- Purpose: joins a rotary air actuator to four posts on a keg gripper, and holds one end of the turn's stop pin.
- All positions are from the roll axis.
- Actuator: flat face with a round pilot of 29.96, 3 long, and M6 threads at (±21, ±30). Its 25 mm hollow shaft turns inside the pilot.
- Posts, on the other side: 12 shoulders and 8.75 x 3 spigots at the same four points, with M6 screws running through them into the actuator. The assembly must float by about 0.1 each way until it is tightened.
- Stop pin: 6 diameter, 22 above the axis, reaching 7 into the plate. A 12 mm buffer on it rests against the plate.
- End-stop force on the pin: 1,045 N, two thirds of it carried here.
- Wet surroundings; 20 a year.

The pilot fit matters most, so the plate is turned: the bore of 30 and the faces come from the lathe, and the other holes are drilled in a jig. S235 is ample for the load, and paint keeps the wet off it. The bore and the other holes are masked, and greased instead: a coat of 0.06 would shrink the bore to 29.88, too tight for the pilot.

Four plain 9 mm holes serve twice. They take the post spigots with 0.25 of play on diameter, and they pass the M6 screws. The actuator can therefore settle on its shaft before the screws clamp the plate between post shoulders and actuator.

The pin's hole is 6.2, so that it doesn't hinder this float. Thickness is 8, which gives the pin its 7 mm: about 700 N on 6 x 7 mm is 17 MPa. Between pin hole and bore 3.9 mm remain.

The outside diameter of 88 leaves a rim of 2.9 mm beyond the post holes.

The model, in CadQuery:

```python
"""Actuator plate. The origin is on the roll axis, in the face toward the posts; z runs toward the actuator, and y points down."""

import cadquery as cq

FLANGE_D = 88
POST_X = 21
POST_Z = 30
POST_SPIGOT = 9
PLATE_T, PILOT_D = 8, 30
BUFFER_R = 22
STOP_PIN_HOLE = 6.2

result = (
    cq.Workplane("XY")
    .circle(FLANGE_D / 2)
    .circle(PILOT_D / 2)
    .extrude(PLATE_T)
    .edges("%CIRCLE")
    .chamfer(0.5)
    .faces(">Z")
    .workplane(origin=(0, 0, PLATE_T))
    .rect(2 * POST_X, 2 * POST_Z, forConstruction=True)
    .vertices()
    .hole(POST_SPIGOT)
    .pushPoints([(0, -BUFFER_R)])
    .hole(STOP_PIN_HOLE)
)
```
